Low on the front of a cleaning robot a small stereo camera watches the floor ahead. It sits behind the cover and needs a housing that holds it and keeps its view open. Zero is the cover's outer face at the middle of the opening.

- Cover: 3 mm ABS, slightly bowed (about 3 m radius) and leaning back 1.5 degrees toward its top, with an opening of 116 × 64 mm, corners 6 mm.
- Camera: 50 × 20 mm, corners 2 mm, 25 mm deep. Two M3 threads in its back, 36 mm apart, and a cable plug between them.
- Lenses 15 mm each side of the camera's middle. Each needs a free view of 40 degrees sideways and 32 degrees up and down.
- The lenses should lie well back, out of reach of trolleys.
- A steel wall stands 100 mm behind zero.
- Splashes; 300 a year.

Setting the lenses back protects them but narrows the view, so the housing is a funnel. Its throat lies 36 mm behind the cover's face, and the mouth nearly fills the opening. From the lens nearer the edge that leaves 48 degrees sideways, and 38 degrees up and down.

I mould it in ABS, which bonds to the cover. Behind the rim the walls are a little over 2 mm, and the funnel's slope is its own draft. Behind the throat a pocket takes the camera; it narrows by 0.4 mm a side toward the back so that it releases. The 2.5 mm back wall has two 3.4 mm screw holes and a 14 mm hole for the plug, and ends 63 mm deep, clear of the steel wall. Round the camera the pocket leaves a gap of 0.2 to 0.6 mm, through which splashes could creep to the plug. A bead of neutral-curing silicone round the camera's front edge closes it, laid through the mouth once the camera is screwed in; the kind that smells of vinegar could corrode the plug. To change the camera, the bead is cut.

A 2.2 mm flange follows the cover's bow and lean and is glued behind it. The rim stands 0.8 mm proud. If the funnel's slope ran on to the front, the rim would be a solid wedge, about 5 mm thick where it meets the flange, and would sink on the side that shows. So the mouth is opened to 111 × 59 mm from the front down to the flange, 3 mm behind the cover's face, with nearly a degree of draft. That leaves a rim of 2.2 mm and a small step in front of the slope, and costs no view. The funnel's inside corners are sharper than I would like in a moulding.

The part in CadQuery (millimetres):

```python
"""Funnel, drawn in the robot's place: the cover's outer face at the middle of the opening lies at y = -411.8, z = 255; forward is -y and up is +z."""

from math import asin, cos, pi, radians, sin, tan
import cadquery as cq

SKIN = 3  # formed wall
LOW_LEAN = 1.2
WAIST_Z = 325
BAND_PLAN, BAND_FOOT = (-403, 3000, 140), (-410, 3000, 128)  # at the waist and at the skirt
BAND_RISE = 7
SKIRT_HALF = 302
SKIRT_Z = 58
FUNNEL, FUNNEL_Z = (116, 64, 6), 255
FLOOR_CAMERA = (50, 20, 2, 36)
CAMERA_DEPTH = 25
FUNNEL_THROAT = 376


def pad(w, h, r):
    return cq.Sketch().rect(w, h).vertices().fillet(r)


def lofted(*sections):
    """A solid through (distance forward, sketch) sections, centred on the funnel."""
    sketches = [sketch.moved(cq.Location((0, 0, front))) for front, sketch in sections]
    return cq.Workplane("XZ", origin=(0, 0, FUNNEL_Z)).placeSketch(*sketches).loft(ruled=True)


def low_x(z):
    """Half width of the grey skirt at this height."""
    return SKIRT_HALF - (z - SKIRT_Z) * tan(radians(LOW_LEAN))


def plan(z, front, bow, corner, half, back, inset=0):
    """Plan of the body: a bowed front, round corners, straight sides and a flat back."""
    front, bow, corner, half = front + inset, bow - inset, corner - inset, half - inset
    turn = asin((half - corner) / (bow - corner))
    cy = front + bow - (bow - corner) * cos(turn)
    mid = (turn + pi / 2) / 2

    def bend(s, a):
        return (s * (half - corner + corner * sin(a)), cy - corner * cos(a))

    return (
        cq.Workplane("XY", origin=(0, 0, z))
        .moveTo(-half, back)
        .lineTo(*bend(-1, pi / 2))
        .threePointArc(bend(-1, mid), bend(-1, turn))
        .threePointArc((0, front), bend(1, turn))
        .threePointArc(bend(1, mid), bend(1, pi / 2))
        .lineTo(half, back)
        .close()
        .val()
    )


def band_field(inset):
    sections = [
        plan(z, front - BAND_RISE, bow, corner, low_x(z) + BAND_RISE / 2, -240, inset)
        for z, (front, bow, corner) in ((SKIRT_Z, BAND_FOOT), (WAIST_Z, BAND_PLAN))
    ]
    return cq.Workplane(obj=cq.Solid.makeLoft(sections, True))


def flared(size, *rows):
    """A solid through (distance forward, growth) sections of a rounded outline."""
    w, h, r = size[:3]
    return lofted(*[(front, pad(w + 2 * grow, h + 2 * grow, r + grow)) for front, grow in rows])


def bezel(size, front, cup, hollows):
    """A cup whose rim follows its cover, with a flange to bond behind it."""
    flange = flared(size, (front - 35, 6), (front + 25, 6)).intersect(band_field(SKIN)).cut(band_field(SKIN + 2.2))
    rim = flared(size, (front - 35, 0.1), (front + 25, -0.6)).intersect(band_field(-0.8)).cut(band_field(SKIN + 1))
    part = flange.union(rim).union(cup)
    for hollow in hollows:
        part = part.cut(hollow)
    return part


def camera_room(size, front):
    """Pocket, plug hole and screw holes for a camera whose front lies this far forward."""
    back = front - CAMERA_DEPTH
    plane = cq.Workplane("XZ", origin=(0, -(back - 5), FUNNEL_Z))
    return [
        flared(size, (back, 0.2), (front, 0.6)),
        plane.circle(14 / 2).extrude(6),
        plane.pushPoints([(size[3] / 2, 0)]).circle(3.4 / 2).extrude(6),
        plane.pushPoints([(-size[3] / 2, 0)]).circle(3.4 / 2).extrude(6),
    ]


def funnel_cone(grow, back=0):
    w, h, r, _ = FLOOR_CAMERA
    return lofted(
        (FUNNEL_THROAT - back, pad(w + 2 * grow, h + 2 * grow, r + grow)),
        (414 - back, pad(FUNNEL[0] - 5 + 2 * grow, FUNNEL[1] - 6 + 2 * grow, 3 + grow)),
    )


def funnel_hollows():
    """The slope, the mouth opened down to the flange so that the rim doesn't sink, and the camera's room."""
    mouth = flared(FUNNEL, (400, -2.7), (420, -2.4)).cut(band_field(SKIN))
    return [funnel_cone(0.6), mouth, *camera_room(FLOOR_CAMERA, FUNNEL_THROAT)]  # silicone closes the gap round the camera


def make_funnel():
    housing = flared(FLOOR_CAMERA, (FUNNEL_THROAT - CAMERA_DEPTH - 2.5, 2.4), (FUNNEL_THROAT - 1, 2.9))
    cup = funnel_cone(2.9, 1).union(housing).intersect(band_field(SKIN + 0.5))
    return bezel(FUNNEL, 410, cup, funnel_hollows())


result = make_funnel()
```
